- Lines the hollow input shaft of a robot's forearm joint, so that the cables inside never touch it.
- Datum: the reducer's mounting face, on the shaft's axis.
- Shaft: 19 mm bore, from 0.5 to 60 mm beyond the face, up to 2,500 rpm.
- Behind the face the forearm has a recess of 34 mm diameter and 3 mm depth, with a 24 mm hole in its floor. The reducer must seat on the forearm alone.
- Harness: ten loose lines, 15.5 mm across together, twisting 170° each way and leaning on the part.
- Indoors and dry, 0 to 40 °C.
- 300 a year.

Only 1.75 mm lies between harness and shaft on each side. I split it into a 0.3 mm gap to the shaft, a 0.7 mm wall and 0.75 mm round the harness: 18.4 mm outside, 17 mm inside.

So thin a tube, 63 mm long and pushed sideways by the cables, has to be stiff. Aluminium is over twenty times as stiff as a plastic such as acetal. The sleeve is turned from 7075-T6 and hard anodised, so that the lines slide on it. The flange's rim and back are masked and stay bare for the bond: a coat 0.05 mm thick would add about 0.05 mm to the diameter, and the flange has only 0.03 mm of play in its recess.

The flange is 2.8 mm thick and stands 0.2 mm back from the reducer, which therefore seats on the forearm. Left loose, it could tilt by 0.2 in 34, or 0.35 mm at the shaft's far end, and touch. It is therefore bonded to the recess's floor with retaining compound.

The tube ends 3 mm past the shaft. At the flange the bore is widened to 20 mm. At the far mouth a square inner edge would chafe the lines as the joint turns. That edge is therefore rounded to a 0.5 mm radius, which leaves 0.2 mm of the wall's end flat, and polished before the sleeve is anodised.

CAD program (FreeCAD, mm):

```python
"""Roll sleeve."""

import math

import FreeCAD as App
import Part
from FreeCAD import Vector

SLIP = 0.03
SLEEVE_4 = (18.4, 17, 34, 63, SLIP, 0.2)
SLEEVE_FLANGE = 3  # depth of a flange's recess
SLEEVE_MOUTH = 0.5  # radius of the far mouth's inner edge, which the harness leans on


def sleeve_outline(sizes):
    """Keeps the harness off the fast hollow shaft; the flange lies under z = 0."""
    outside, inside, flange, length, play, gap = sizes
    lines = Part.makePolygon([
        Vector(inside / 2, 0, length - SLEEVE_MOUTH),
        Vector(inside / 2, 0, 1.5 - SLEEVE_FLANGE),
        Vector((inside + 3) / 2, 0, -SLEEVE_FLANGE),
        Vector((flange - play) / 2, 0, -SLEEVE_FLANGE),
        Vector((flange - play) / 2, 0, -gap),
        Vector(outside / 2, 0, -gap),
        Vector(outside / 2, 0, length),
        Vector(inside / 2 + SLEEVE_MOUTH, 0, length),
    ])
    bulge = SLEEVE_MOUTH * (1 - math.sqrt(0.5))
    mouth = Part.Arc(
        Vector(inside / 2 + SLEEVE_MOUTH, 0, length),
        Vector(inside / 2 + bulge, 0, length - bulge),
        Vector(inside / 2, 0, length - SLEEVE_MOUTH),
    )
    return Part.Wire(lines.Edges + [mouth.toShape()])


# The far mouth is polished, then the sleeve is hard anodised, with the flange's rim and back masked for the bond
sleeve = Part.Face(sleeve_outline(SLEEVE_4)).revolve(Vector(0, 0, 0), Vector(0, 0, 1), 360)

result = sleeve
Part.show(result)
```
